- Closes the front end of a stage's guide and carries the user's cable trays. Needed: 200 a year.
- Datum: the guide's end face, on its centreline, at the granite's surface. y is across, z up.
- Guide: M5 threads at y ±77.5, z 32.5 and y ±35.5, z 12.5. Its trough, y ±57, is open above z 21.
- A shock absorber sticks out 9 mm past the guide's end at y −49, z 37.5. A screwdriver must reach its damping screw from outside.
- A moving cable loop also swings up to 9 mm past the end, within the trough's width.
- The carriage's duct passes overhead at z 50.5. Its side covers pass at y ±110.5.
- The plate must not touch the granite.
- Cable trays: two M3 screws on each flank, at z 10 and 39.
- No stop load reaches it. Clean room, 20 °C.

The plate carries only trays, so its shape comes from what moves round it. I mill it from 6061-T6 flat bar and anodise it.

- It is 216 mm wide, which leaves 2.5 mm to the passing covers on each side.
- It stands from z 1 to z 47: clear of the granite, and 3.5 mm under the duct.
- It is 21 mm thick. A hollow 12 mm deep, as wide as the trough and open at the top, clears the absorber by 3 mm and takes the cable loop. The 7 mm corner radius suits an end mill.
- A 10 mm hole through the remaining 9 mm wall leads to the damping screw.
- Four M5 heads sit in counterbores 5.5 mm deep, so they stay below the face.
- The M3 tray threads lie at mid-thickness in both flanks, 6 mm deep.
- The four outer corners have 1.5 mm chamfers through the thickness.

The model, in CadQuery:

```python
"""Front plate."""

import cadquery as cq

M3_D, M3_PITCH = 3, 0.5
M5_CLEARANCE, M5_COUNTERBORE = 5.5, 10
GUIDE_H = 47
TROUGH_W = 114
FLOOR_T = 21
END_W, END_T, END_LIFT, END_HOLLOW, END_CHAMFER = 216, 21, 1, 12, 1.5
END_SCREWS = [(-77.5, 32.5), (-35.5, 12.5), (35.5, 12.5), (77.5, 32.5)]
TRAY_Z = (10, 39)
STOP_Y = -49
STOP_Z = 37.5
KEY_HOLE = 10

OPEN = 10  # an open pocket runs out so far past the edge

plate = (
    cq.Workplane("XY", origin=(-END_T, 0, END_LIFT))
    .box(END_T, END_W, GUIDE_H - END_LIFT, centered=(False, True, False))
    .edges("|X")
    .chamfer(END_CHAMFER)
)

# room for the cable loop
cable_room = (
    cq.Workplane("XY", origin=(-END_HOLLOW, 0, FLOOR_T))
    .box(END_HOLLOW, TROUGH_W, GUIDE_H + OPEN - FLOOR_T, centered=(False, True, False))
    .edges("|X")
    .fillet(7)
)
plate = plate.cut(cable_room)

# screws
front = cq.Workplane("ZY", origin=(-END_T, 0, 0))
plate = (
    plate.copyWorkplane(front)
    .pushPoints([(z, y) for y, z in END_SCREWS])
    .cboreHole(M5_CLEARANCE, M5_COUNTERBORE, 5.5)
)

# way to the damping screw
plate = (
    plate.copyWorkplane(front)
    .pushPoints([(STOP_Z, STOP_Y)])
    .hole(KEY_HOLE, END_T - END_HOLLOW)
)

# near cable tray
plate = (
    plate.copyWorkplane(cq.Workplane("XZ", origin=(-END_T / 2, -END_W / 2, 0)))
    .pushPoints([(0, z) for z in TRAY_Z])
    .cboreHole(M3_D - M3_PITCH, M3_D, 6, depth=6 + 3 * M3_PITCH)
)

# far cable tray
plate = (
    plate.copyWorkplane(cq.Workplane("ZX", origin=(-END_T / 2, END_W / 2, 0)))
    .pushPoints([(z, 0) for z in TRAY_Z])
    .cboreHole(M3_D - M3_PITCH, M3_D, 6, depth=6 + 3 * M3_PITCH)
)

result = plate
```
